- Stiffens one shoulder of a shuttle's lifting deck, which is only 2 mm sheet. x counts from the shuttle's middle outward, y along it.
- Pallets press on a strip from x = 323 to 481, with 7.4 kN on each side. The load may come through three boards, 345 mm wide in all.
- The deck is lifted by a beam 25 mm wide, centred at x = 353, which touches the doubler's underside between y = ±307.
- Two ribs, 70 mm wide and 15 mm thick, are welded to that underside at y = ±345. They run from x = 424 across to the other shoulder's doubler, and lie on steps at the beam's ends.
- Two hardened 12 mm pins at x = 353, y = ±285 must hang from it to locate the deck on the beam.
- There is 8 mm between the deck sheet and the beam's contact level.
- With the deck down, three screw heads, 9.5 mm across, reach 0.75 mm above that level at x = 437, y = 0 and ±252.
- The deck is flat underneath from x = 316 to about x = 480, and to about y = ±480. Inward of that it slopes down.
- At each end a wheel's flange, centred at x = 348, rises with the beam to 1 mm above its contact level. The flanges lie from y = ±468 to ±473.
- 400 a year.

The pallet presses mostly outside the beam, so this plate works as a short cantilever. About 5.4 kN lies beyond the beam's edge, on average 58 mm out, which gives about 310 N m. If only the 345 mm under the boards resisted, 8 mm plate would see 85 MPa. S355 has ample reserve, and 8 mm fills the gap exactly, so the beam bears on it without packing.

The beam only props the plate; the two ribs keep it from tipping. The load's middle lies 36.5 mm outside the beam's edge, so 7.4 kN gives 270 N m, which the ribs carry across to the other shoulder at 51 MPa. Even if all of it had to reach them by twisting the plate, half each way, the shear would be 42 MPa.

The plate is 150 x 928 mm with 10 mm corners. It runs from x = 322 to 472, under nearly the whole strip, and ends short of the deck's edges so that there is room to weld it. Its ends, at y = ±464, also stay 4 mm clear of the wheels' flanges.

The two pin holes are reamed to 11.97 mm, and the pins are pressed in. Three 14 mm holes clear the screw heads; without them the lowered deck would stand on the screws.

The outline and clearance holes are laser-cut from flat plate, with nothing to bend.

CAD program (CadQuery, mm):

```python
"""Doubler. The origin is the middle of its underside, 397 outward from the shuttle's middle; z points up to the deck sheet."""

import cadquery as cq

DOUBLER_T, DOUBLER_WIDTH, DOUBLER_LENGTH, DOUBLER_X, DOUBLER_RELIEF = 8, 150, 928, 397, 14
DECK_PIN_Y, DECK_PIN_D = 285, 12
SIDE_SCREW_X = 437
HARD_NIP = 0.03
WHEEL_INNER, WHEEL_OUTER = 156, 348
BEAM_X = 353

IDLER_Y = (WHEEL_INNER + WHEEL_OUTER) / 2  # the outer idlers stand midway between the wheels
BOSS_Y = (-IDLER_Y, 0, IDLER_Y)
DOUBLER_PINS = [(BEAM_X - DOUBLER_X, s * DECK_PIN_Y) for s in (-1, 1)]

plate = (
    cq.Workplane("XY")
    .box(DOUBLER_WIDTH, DOUBLER_LENGTH, DOUBLER_T, centered=(True, True, False))
    .edges("|Z")
    .fillet(10)
    .faces(">Z")
    .workplane(origin=(0, 0, 0))
    .pushPoints([(SIDE_SCREW_X - DOUBLER_X, y) for y in BOSS_Y])  # room for the side panel's screw heads
    .hole(DOUBLER_RELIEF)
    .faces(">Z")
    .workplane(origin=(0, 0, 0))
    .pushPoints(DOUBLER_PINS)
    .hole(DECK_PIN_D - HARD_NIP)
)

result = plate
```
